The worm wheel in a robot arm's elbow turns in a slot that is open at both ends of its housing, where fingers or a slack cable loop could be drawn into the teeth. Each end face shows an opening 24 mm wide, from the height of the wheel's axis to 20 mm above it, between two uprights 5 mm thick. The uprights have M2.5 threads 14.5 mm either side of the opening's middle and 15 mm above the axis. The slot is open along its top too, over the housing's full length of 44 mm. The wheel, 27 mm across, stays 8.5 mm behind the face and 6.5 mm below the top, and a swinging tube passes 20 mm to one side of the middle. Both ends are to be closed, outdoors: 40 pieces a year.

Nothing loads this part beyond a knock or a tugging cable, and the wheel is well behind the face. A piece of 1.5 mm aluminium is enough, with one bend. The sheet is soft 5754-H111, which takes an inner radius of 1.5 mm; 6061-T6 could crack there.

It is 36 mm wide, so it covers the 24 mm opening and both uprights, and still leaves 2 mm to the tube that swings past. Upward it bends back over the housing's top at 20 mm. Downward it goes 4 mm below the opening's lower edge, which leaves no gap for a wire to slip into.

Two flat plates would close the ends only: from above, fingers and cables would still reach the teeth, 6.5 mm down. So each guard has a flange 34 mm wide, which rests on the tops of both uprights and reaches 21.75 mm in from the face. The two flanges leave only 0.5 mm between them over the wheel, and the housing needs no new threads.

The bend itself is 23 mm wide and lies between the uprights, with 0.5 mm on either side, because its inner radius would foul their square corners. Notches beside it end the plate at 18 mm in front of the uprights, where there is solid metal behind.

Two 2.9 mm holes take the M2.5 screws in the uprights. Both screws are near the top, and the lower edge is backed by the housing's solid face.

The outline is cut by laser with 1 mm corners, then tumbled to take the burr off, since hands and cables will touch it. The flange is bent last.

CAD program (CadQuery, mm):

```python
"""Elbow guard."""

import cadquery as cq

JOINT_RIGHT = 15
ELBOW_TOP = 20
UPRIGHT_T = 5
MIDDLE_X = -19
GUARD_T = 1.5
GUARD_SCREW_Z = 15
JOINT_HALF = 22
GUARD_REACH = JOINT_HALF - 0.25  # two flanges meet over the wheel
GUARD_BEND = 1.5  # inner radius
GUARD_NECK = 23  # the bend's width, between the uprights
GUARD_NOTCH = 2  # beside the bend, clears the uprights' corners
CLEARANCE = {1.6: 1.8, 2: 2.4, 2.2: 2.5, 2.5: 2.9, 3: 3.4, 4: 4.5, 5: 5.5, 6: 6.6}


def both(half):
    return -half, half


half = (JOINT_RIGHT - MIDDLE_X) / 2
shoulder, top = ELBOW_TOP - GUARD_NOTCH, ELBOW_TOP + GUARD_T

plate = (
    cq.Workplane("XY", origin=(0, (shoulder - 4) / 2, 0))
    .box(2 * (half + 1), shoulder + 4, GUARD_T, centered=(True, True, False))
    .edges("|Z")
    .fillet(1)
    .faces(">Z")
    .workplane(origin=(0, GUARD_SCREW_Z, GUARD_T))
    .pushPoints([(x, 0) for x in both(half - UPRIGHT_T / 2)])
    .hole(CLEARANCE[2.5])
)

bend = (
    cq.Workplane("YZ")
    .moveTo(shoulder, 0)
    .lineTo(shoulder, GUARD_T)
    .lineTo(ELBOW_TOP - GUARD_BEND, GUARD_T)
    .tangentArcPoint((top, -GUARD_BEND), relative=False)
    .lineTo(top, -GUARD_NOTCH)
    .lineTo(ELBOW_TOP, -GUARD_NOTCH)
    .lineTo(ELBOW_TOP, -GUARD_BEND)
    .tangentArcPoint((ELBOW_TOP - GUARD_BEND, 0), relative=False)
    .close()
    .extrude(GUARD_NECK / 2, both=True)
)

# the flange rests on the uprights
flange = (
    cq.Workplane("XY", origin=(0, ELBOW_TOP, -GUARD_REACH))
    .box(2 * half, GUARD_T, GUARD_REACH - GUARD_NOTCH, centered=(True, False, False))
    .edges("|Y")
    .fillet(1)
)

result = plate.union(bend).union(flange)
```
